The waist motor of a palletizing robot drives a hollow reducer through one pair of spur gears. The larger gear sits on the reducer's input sleeve, and leads pass through its middle. Heights count from the sleeve's seating face.

- Sleeve: a spigot 82 mm across and 8 mm high, with six M6 threads on a circle of 102 mm.
- Pinion: module 2.5, 24 teeth, 20°, at a centre distance of 130 mm. Its teeth reach from −4 to +23 mm.
- The housing's ceiling is at 35 mm.
- Torque on the gear: 73 N m rated and 183 N m at peak, in both directions, at up to 980 rpm.
- It runs in grease, all day.
- 300 gears a year.

Centre distance and pinion leave 80 teeth, 205 mm over their tips. The teeth are 22 mm wide and lie wholly within the pinion's.

At peak the tooth force is 183 N m / 0.1 m = 1.83 kN. The flanks then bear about 190 x 2.5 x √(1,830/(22 x 60) x 1.3) = 640 MPa. Soft steel would wear under that in constant duty, so the gear is 16MnCr5, turned, hobbed and case-hardened. The bore is ground afterwards, since hardening distorts it and it centres the gear.

Inside the toothed rim the web is only 12 mm thick. That is more than the spigot's height, and the heads of the six M6 screws, 6 mm high, stay below the rim's face. The 82 mm bore leaves the middle free for the leads.

The model, in CadQuery:

```python
"""Centre gear."""

import math
import cadquery as cq

CLEAR = {3: 3.4, 4: 4.5, 5: 5.5, 6: 6.6, 8: 9, 10: 11, 12: 13.5, 16: 17.5, 20: 22}
LEAD_IN = 0.8
BACKLASH = 0.12

MODULE = 2.5
TEETH = 80
PITCH_RADIUS = MODULE * TEETH / 2
TIP = PITCH_RADIUS + MODULE
WIDTH = 22
WEB = 12
BORE = 41


def polar(r, angle):
    return r * math.cos(math.radians(angle)), r * math.sin(math.radians(angle))


def tooth_outline():
    """Involute teeth of 20 degrees, with one tooth on the x axis."""
    pressure = math.radians(20)
    base, root = PITCH_RADIUS * math.cos(pressure), PITCH_RADIUS - 1.25 * MODULE

    def half(r):
        angle = math.acos(min(base / r, 1))
        return math.degrees((math.pi * MODULE - 2 * BACKLASH) / 4 / PITCH_RADIUS + math.tan(pressure) - pressure - math.tan(angle) + angle)

    step, low = 360 / TEETH, max(base, root + 0.3 * MODULE)
    middle = (low + TIP) / 2
    foot = half(low) + 6 * MODULE / root
    outline = cq.Workplane("XY").moveTo(*polar(low, -half(low)))
    for k in range(TEETH):
        a = k * step
        outline = (
            outline
            .threePointArc(polar(middle, a - half(middle)), polar(TIP, a - half(TIP)))
            .lineTo(*polar(TIP, a + half(TIP)))
            .threePointArc(polar(middle, a + half(middle)), polar(low, a + half(low)))
            .lineTo(*polar(root, a + foot))
            .lineTo(*polar(root, a + step - foot))
            .lineTo(*polar(low, a + step - half(low)))
        )
    return outline.close()


# bore with its chamfers, and the recess above the web
inside = (
    cq.Workplane("XZ")
    .polyline([
        (0, 0), (BORE + LEAD_IN, 0), (BORE, LEAD_IN),
        (BORE, WEB - 0.5), (BORE + 0.5, WEB),
        (78, WEB), (82, WIDTH), (0, WIDTH),
    ])
    .close()
    .revolve(360, (0, 0, 0), (0, 1, 0))
)

result = (
    tooth_outline()
    .extrude(WIDTH)
    .cut(inside)
    .copyWorkplane(cq.Workplane("XY", origin=(0, 0, WEB)))
    .polarArray(51, 0, 360, 6)
    .hole(CLEAR[6])
)
```
